A drawing robot's loose base plate comes in three pieces, and this one carries the front half of the card box; from the box's centre (x across, y toward the robot), the box's foot measures 106.5 × 156.5 mm, sits 4 mm above the table and is held by M3 screws, two of which fall here, at (±38, −62). Toward the robot it interlocks with the 10 mm high middle piece along a pattern of hexagons of 28.3 mm across flats, one flat facing 16.4° from −y toward −x, and its own border hexagons are centred at (−56.8, 12.5), (−29.3, 19.2), (−1.8, 25.9), (25.7, 32.5) and (45.2, 12.0). It may reach 90 mm to each side and 120 mm forward, carries 0.45 kg and a hand loading cards, must not slide on an indoor counter, and is needed 1000 times a year with no money for a mould.

Without a mould, a piece of about 164 × 156 mm is best printed, and an open honeycomb keeps plastic and printing time low. I use PETG with 2.5 mm walls, 10 mm high.

The box stands in a recess with 0.4 mm of play a side and a 2.5 mm frame. Inside it the honeycomb is only 4 mm high, which sets the box's level. Two solid bosses, 16 mm square, have 4 mm holes for M3 heat-set inserts.

Two hexagons are filled. Under each is a recess 11 mm wide and 1.5 mm deep for a 2 mm foam pad. The pad is squeezed flush, so it grips the counter while the plate still lies flat.

The seam follows the hexagons' sides and so keys the pieces sideways. It doesn't stop them from being pulled straight apart; the box does, as it is screwed to both. Along the seam, this piece's edge is set back 0.1 mm for an easy fit. Where the frame cuts a hexagon, the sharp corners of the opening are blunted. The piece prints flat, recess upward.

CAD program (build123d, mm):

```python
"""Front plate. The origin lies on the table, on the robot's turning axis; the box's centre is at (0, -267)."""

import functools
import math
from typing import NamedTuple
from build123d import *

PITCH = {2: 0.4, 2.5: 0.45, 3: 0.5, 4: 0.7}  # ISO metric coarse threads
DRAFT = 0.6  # of the mouldings


class Bore(NamedTuple):
    """A hole from its mouth inward: drill, ream, tap, flat (flat-bottomed) or seat (flat-bottomed, to a fit)."""
    d: float
    depth: float
    how: str = "drill"
    sink: float = 0  # diameter of a 90 degree countersink or lead-in
    seat: tuple = ()  # counterbore: diameter, depth
    blind: bool = False

    @property
    def pilot(self):
        """Diameter and depth of the drill that goes before a tap or reamer."""
        d, past = (self.d - PITCH[self.d], 3 * PITCH[self.d]) if self.how == "tap" else (self.d - 0.2, 0.7)
        return d, self.depth + past * self.blind


def polar(r, angle, centre=(0, 0)):
    return centre[0] + r * math.cos(math.radians(angle)), centre[1] + r * math.sin(math.radians(angle))


def corners(x, y):
    return [(x, y), (-x, y), (-x, -y), (x, -y)]


PAD_D, PAD_T, TABLE_TOP = 10, 1.5, 10  # foam pads of 2, squeezed into their recesses, so that the plate lies on the table out to its rim
CELL, CELL_WALL, CELL_TURN, FIRST_CELL, SEAM, BLUNT = 28.3, 2.5, 16.4, (-55, 99), 0.1, 1.2
CELL_ROWS = {0: (0, 3), 1: (0, 6), 2: (-1, 7), 3: (-2, 9), 4: (-2, 11), 5: (-3, 13), 6: (-2, 12), 7: (0, 11), 8: (4, 10), 9: (7, 10)}  # first and last cell of each row
MIDDLE_FROM = {1: 4, 2: 4, 3: 4, 4: 3, 5: 2, 6: 1, 7: 1, 8: 4}  # three prints: the foot is screwed across the first seam and the box across the second
FRONT_FROM = {4: 10, 5: 9, 6: 8, 7: 7, 8: 7, 9: 7}
RECESS_PLAY = 0.4
BOX_FLOOR = 4
INSERT_BOSS = 16
PAD_CELLS = [(2, 1), (-1, 4), (4, 2), (1, 5), (11, 6), (9, 8)]  # filled cells under the foot and the box
AIR_WAYS, AIR_WAY_W, AIR_WAY_H = {2: (-1, 3), 3: (-1.4, 4.2), 4: (0, 3.4)}, 10, 3.6  # they follow rows of cells under the foot's inlets, from one place in the row to another
BOX_W = 108
BOX_L = 158
BOX_H = 80
BOX_Y = -267
RIM_H = 8
BOX_DRAWN = (BOX_H - RIM_H) * math.tan(math.radians(DRAFT))  # each wall stands so much further in at the floor
BOX_SCREWS = corners(38, 62)
FOOT_W = 128
FOOT_L = 134
FOOT_T = 3
FOOT_SCREWS = corners(57, 60)


def band(*circles):
    """The face inside a band laid anticlockwise round circles (x, y, r); r < 0 is a hollow, r = 0 a sharp corner."""
    pairs = list(zip(circles, circles[1:] + circles[:1]))
    ways = [math.degrees(math.atan2(b[1] - a[1], b[0] - a[0]) - math.acos((a[2] - b[2]) / math.dist(a[:2], b[:2]))) for a, b in pairs]
    edges = []
    for (a, b), before, way in zip(pairs, ways[-1:] + ways, ways):
        sweep = (way - before) % 360 if a[2] > 0 else -((before - way) % 360)
        if a[2]:
            edges.append(Edge.make_three_point_arc(*(polar(a[2], before + f * sweep, a) for f in (0, 0.5, 1))))
        edges.append(Edge.make_line(polar(a[2], way, a), polar(b[2], way, b)))
    return Face(Wire(edges))


def rounded(*points):
    """A polygon, anticlockwise, through corners (x, y) or (x, y, fillet radius)."""
    circles = []
    for a, b, c in zip(points[-1:] + points[:-1], points, points[1:] + points[:1]):
        corner = Vector(*b[:2])
        u, v = (Vector(*a[:2]) - corner).normalized(), (Vector(*c[:2]) - corner).normalized()
        r = b[2] if len(b) > 2 else 0
        centre = corner + (u + v) * (r / abs(v.cross(u).Z)) if r else corner
        circles.append((centre.X, centre.Y, math.copysign(r, v.cross(u).Z)))
    return band(*circles)


def oblong(x0, x1, y0, y1, r=0):
    (x0, x1), (y0, y1) = sorted((x0, x1)), sorted((y0, y1))
    return rounded((x0, y0, r), (x1, y0, r), (x1, y1, r), (x0, y1, r))


def square(w, h, r=0, at=(0, 0)):
    return oblong(at[0] - w / 2, at[0] + w / 2, at[1] - h / 2, at[1] + h / 2, r)


def disc(d, at=(0, 0)):
    return Face(Wire.make_circle(d / 2, Plane((at[0], at[1], 0))))


def pad(plane, start, end, *faces, mode=Mode.ADD):
    """Extrudes faces that are sketched on a plane, from one distance along its normal to another."""
    for face in faces:
        extrude(plane.offset(start) * face, abs(end - start), dir=plane.z_dir * math.copysign(1, end - start), mode=mode)


cut = functools.partial(pad, mode=Mode.SUBTRACT)
TOP = Plane.XY


def spin(profile, place=Location(), mode=Mode.ADD):
    """Revolves a profile of (radius, z) about the z axis of a place."""
    face = place * Face(Wire.make_polygon([(r, 0, z) for r, z in profile]))
    revolve(face, Axis.Z.located(place), mode=mode)


def holes(plane, level, way, points, bore):
    """Holes whose mouths lie at a level along the plane's normal, going in along it (way 1) or against it (way -1)."""
    r = bore.d / 2
    wall = [(bore.seat[0] / 2, 0), (bore.seat[0] / 2, bore.seat[1]), (r, bore.seat[1])] if bore.seat else [(bore.sink / 2, 0), (r, bore.sink / 2 - r)] if bore.sink else [(r, 0)]
    wall += [(r, bore.depth)]
    if bore.blind:
        wall += [(bore.pilot[0] / 2, bore.depth), (bore.pilot[0] / 2, bore.pilot[1])]
    for point in points:
        spin([(0, 0), *wall, (0, wall[-1][1])], on(plane, level, way, point), Mode.SUBTRACT)


def on(plane, level, way, point=(0, 0)):
    """The place at a point of a plane and a level along its normal, with z along (1) or against (-1) that normal."""
    return Plane(plane.from_local_coords((point[0], point[1], level)), plane.x_dir, plane.z_dir * way).location


NEIGHBOURS = [(1, 0), (0, 1), (-1, 1), (-1, 0), (0, -1), (1, -1)]


def cell_centre(i, j):
    return polar(j * CELL, 330 - CELL_TURN, polar(i * CELL, 270 - CELL_TURN, FIRST_CELL))


def cell_owner(i, j):
    if j in CELL_ROWS and CELL_ROWS[j][0] <= i <= CELL_ROWS[j][1]:
        return "front" if i >= FRONT_FROM.get(j, math.inf) else "middle" if i >= MIDDLE_FROM.get(j, math.inf) else "rear"


def hexagon(cell, moved):
    """A cell whose six sides are each moved outward by their own amount."""
    centre, points = cell_centre(*cell), []
    for k in range(6):
        a, b, way = CELL / 2 + moved[k], CELL / 2 + moved[(k + 1) % 6], 270 - CELL_TURN + 60 * k
        points.append(polar((2 * b - a) / math.sqrt(3), way + 90, polar(a, way, centre)))
    return Face(Wire.make_polygon(points))


def blunt(opening):
    """Where a frame cuts a cell, the pointed corners are cut off."""
    points, kept = [edge.position_at(0) for edge in opening.outer_wire().order_edges()], []
    for a, b, c in zip(points[-1:] + points[:-1], points, points[1:] + points[:1]):
        half = math.radians((a - b).get_angle(c - b) / 2)
        kept += [b + (p - b) * min(BLUNT / 2 / math.sin(half) / (p - b).length, 0.45) for p in (a, c)] if half < math.radians(40) else [b]
    return Face(Wire.make_polygon(kept))


BOX_INSERTS = [(x, BOX_Y + y) for x, y in BOX_SCREWS]
name = "front"
bed = TOP

cells = [(i, j) for j, (first, last) in CELL_ROWS.items() for i in range(first, last + 1)]
mine = [c for c in cells if cell_owner(*c) == name]
beside = lambda c: [cell_owner(c[0] + i, c[1] + j) for i, j in NEIGHBOURS]
recesses, frames = ([square(w + 2 * more, l + 2 * more, 0, (0, y)) for w, l, y in ((FOOT_W, FOOT_L, 0), (BOX_W - 2 * BOX_DRAWN, BOX_L - 2 * BOX_DRAWN, BOX_Y))] for more in (RECESS_PLAY, RECESS_PLAY + CELL_WALL))
with BuildSketch() as plan:
    add([hexagon(c, [CELL_WALL / 2 if o is None else 0.01 if o == name else -SEAM for o in beside(c)]) for c in mine] + frames)
    others = [c for c in cells if cell_owner(*c) != name and name in beside(c)]  # a frame ends where another print begins
    add([hexagon(c, [SEAM if o == name else CELL_WALL for o in beside(c)]) for c in others], mode=Mode.SUBTRACT)
with BuildSketch() as openings:
    add([hexagon(c, [-CELL_WALL / 2 if o in (None, name) else -CELL_WALL for o in beside(c)]) for c in mine if c not in PAD_CELLS])
    add([frame - recess for frame, recess in zip(frames, recesses)] + [square(INSERT_BOSS, INSERT_BOSS, 0, p) for p in FOOT_SCREWS + BOX_INSERTS], mode=Mode.SUBTRACT)
with BuildPart() as part:
    pad(bed, 0, TABLE_TOP, next(f for f in plan.faces() if f.is_inside(cell_centre(*mine[0]))))
    extrude(Sketch([bed * blunt(f) for f in openings.faces() if f.area > max(8, BLUNT / 2 * f.outer_wire().length)]), TABLE_TOP, dir=(0, 0, 1), mode=Mode.SUBTRACT)
    for recess, floor, inserts, m in zip(recesses, (TABLE_TOP - FOOT_T, BOX_FLOOR), (FOOT_SCREWS, BOX_INSERTS), (4, 3)):
        cut(bed, floor, TABLE_TOP, recess)
        holes(bed, floor, -1, inserts, Bore(m + 1, floor))  # for heat-set inserts
    cut(bed, 0, AIR_WAY_H, *(Pos(*cell_centre(0, j)) * Rot(0, 0, 270 - CELL_TURN) * oblong(a * CELL, b * CELL, -AIR_WAY_W / 2, AIR_WAY_W / 2) for j, (a, b) in AIR_WAYS.items()))
    cut(bed, 0, PAD_T, *(disc(PAD_D + 1, cell_centre(*c)) for c in PAD_CELLS))

result = part.part
```
